Spatter and dust would ruin the guide rails and lead screw behind a welding machine's bed. Design a cover for them.

Positions are x along the bed, y to the rear from its centre line, and height from the bracket tops:
- Two brackets carry the cover. Each is 15 mm thick, and they are centred at x 82.5 and 822.5 mm. Each has M5 threads in its top at y 112 and 148 mm.
- Rails and screw lie below, between y 100 and 176 mm. A nut travels between the brackets. Its body reaches y 178 mm, with its top at −1 mm.
- A column passes behind, no nearer than y 222 mm.
- A motor bracket rises above the cover's level from x 870 mm.
- Hands reach over it daily. 60 a year.

The nut runs only 1 mm below, so the cover has to stay flat over 725 mm between brackets without a rib underneath. I use 4 mm S235 plate, laser-cut. Clamped on the brackets, it sags about 0.2 mm under its own weight. About 40 N pressed at mid-length would bring it onto the nut, so it is a cover and not a shelf.

It runs from x 75 to 869 mm, 1 mm short of the motor bracket, and from y 95 to 182 mm. That covers rails, screw and the nut's body, and stays 40 mm clear of the column. Four 5.5 mm holes meet the brackets' threads.

Since hands pass over it, the edges of both faces are broken on a deburring machine after cutting. That alone would leave four square corners, which can still scratch a hand, so the laser's outline rounds them to a radius of 5 mm.

CAD program (CadQuery, mm):

```python
"""Rail cover."""

import cadquery as cq

RAIL_PAD_X = (75, 885)
BRACKET_T = 15
BRACKET_GAP = 725
RAIL_COVER_Y = (95, 182)
RAIL_COVER_T = 4
RAIL_COVER_R = 5  # hands pass over the corners
RAIL_COVER_SCREW_YS = (112, 148)
BRACKET_XS = (RAIL_PAD_X[0] + BRACKET_T / 2, RAIL_PAD_X[0] + 1.5 * BRACKET_T + BRACKET_GAP)
CLEARANCE = {3: 3.4, 4: 4.5, 5: 5.5, 6: 6.6, 8: 9, 10: 11}

length = RAIL_PAD_X[1] - BRACKET_T - 1 - RAIL_PAD_X[0]
width = RAIL_COVER_Y[1] - RAIL_COVER_Y[0]

result = (
    cq.Workplane("XY")
    .box(length, width, RAIL_COVER_T, centered=False)
    .translate((RAIL_PAD_X[0], RAIL_COVER_Y[0], 0))
    .edges("|Z")
    .fillet(RAIL_COVER_R)
    .faces(">Z")
    .workplane(origin=(0, 0, RAIL_COVER_T))
    .pushPoints([(x, y) for x in BRACKET_XS for y in RAIL_COVER_SCREW_YS])
    .hole(CLEARANCE[5])
)
```
